- Packing between a flat nylon servo horn, 4 to 7 mm wide, and a 2 mm metal cover plate.
- An M2.5 x 10 screw passes plate, pad and the horn's 1.5 mm floor into a servo spline threaded 6.5 mm deep.
- An M2 x 8 screw, 7 mm below the first, passes the same stack into a 2 mm tapped wall.
- The cover plate is 10 mm wide at the upper screw and hides the pad.
- Both screws are tightened to 0.05 N m, about 225 N of clamp together.
- Yearly need: 1,500.

Without packing, the centre screw would enter 10 - 2 - 1.5 = 6.5 mm and reach the end of its thread just as it began to clamp. A 1.8 mm pad leaves 4.7 mm engaged. The lower screw still goes right through its wall, with 0.7 mm to spare.

The shape simply surrounds both screws: a slot outline 7 mm wide and 14 mm long. About 76 mm² of face remains round the holes, so the clamp presses on the cover with 225 / 76 = 3 MPa, and slightly more on the narrower horn, which solid PLA carries. It is printed flat and solid, since hollow infill could give way and loosen the screws. The holes are 2.9 and 2.4 mm, 0.2 mm over close clearance, because printed holes close up.

The part in OpenSCAD (millimetres):

```openscad
// Horn pad.

$fn = 96;

M2_CLEAR = 2.2;
M25_CLEAR = 2.7;
HORN_SCREW = 7;
PAD_T = 1.8;
PAD_D = 7;

eps = 0.01;

module pad() {
    difference() {
        linear_extrude(PAD_T)
            hull()
                for (y = [0, -HORN_SCREW])
                    translate([0, y]) circle(d = PAD_D);
        translate([0, 0, -eps])
            cylinder(h = PAD_T + 2 * eps, r = M25_CLEAR / 2 + 0.1);
        translate([0, -HORN_SCREW, -eps])
            cylinder(h = PAD_T + 2 * eps, r = M2_CLEAR / 2 + 0.1);
    }
}

pad();
```
